- Passes 7.7 N m, either way, from a gearbox shaft to the sliding half of a release clutch.
- Shaft: 12 mm with two flats 10 mm apart. The flats start at a shoulder, the datum; a circlip groove begins 16.3 mm ahead.
- Sliding half: bore 22.4 x 14.7 mm, 14.4 mm long. It must slide back 4.5 mm, and float 0.7 mm each way along the bore's long side to allow for misalignment.
- A spring pushes it forward; it must stop with its front face 14.5 mm ahead of the datum.
- Its two dogs stand on that face, 20.4 mm apart across the bore's short side.
- Greased, -30 to +70 °C; 20,000 a year.

The hub is a prism with a shaped bore, the natural form for pressed powder. Sintered steel also resists wear from the sliding half.

Its outline is 21 x 14.4 mm with 1.2 mm corners. In the 22.4 mm bore this gives the 0.7 mm of float each way, and across the flats 0.15 mm of slip on each side. The long flats keep the forces down: 7.7 N m on an arm of about 12 mm is some 600 N on each.

At the front a lip, 1.8 mm thick, widens the hub to 19 mm. It catches the sliding half against its spring, and passes between the dogs with 0.7 mm to spare on each side. No separate stop ring is needed.

The double-D bore takes the shaft's flats. At 16.2 mm in all, the hub fits between shoulder and circlip with at most 0.2 mm of play.

CAD program (build123d, mm):

```python
"""Coupling hub. z = 0 is the face of its lip that stops the sliding coupling."""

from build123d import *

OUTPUT_JOURNAL = 12
OUTPUT_FLATS = 10
SHAFT_CLIP_X = 104.3
SHAFT_CLIP_T = 1
SEAT_T = 1.5
FORK_X = 126
FORK_GAP = 0.3
HUB_LONG = 21
HUB_WIDE = 14.4
HUB_CORNER = 1.2
HUB_LIP, HUB_LIP_T = 19, 1.8  # the hub's lip stops the sliding half
RELEASE = 4.5
SPRING_X = SHAFT_CLIP_X + SHAFT_CLIP_T + SEAT_T
DOG_X = FORK_X - FORK_GAP
HUB_X = SPRING_X + RELEASE
SLIDING_L = DOG_X - HUB_X


def double_d(d, flats, corner=0):
    with BuildSketch() as outline:
        Circle(d / 2)
        Rectangle(d, flats, mode=Mode.INTERSECT)
        if corner:
            fillet([v for v in outline.vertices() if abs(v.Y) > 1], corner)
    return outline.sketch


def hub_outline(wide=HUB_WIDE, long=HUB_LONG):
    with BuildSketch() as outline:
        RectangleRounded(long, wide, HUB_CORNER)
    return outline.sketch


def hub_bore():
    return double_d(OUTPUT_JOURNAL + 0.1, OUTPUT_FLATS + 0.15, 0.4)


with BuildPart() as hub:
    extrude(hub_outline(), -SLIDING_L)
    extrude(hub_outline(HUB_LIP), HUB_LIP_T)
    extrude(hub_bore(), SLIDING_L, both=True, mode=Mode.SUBTRACT)

result = hub.part
```
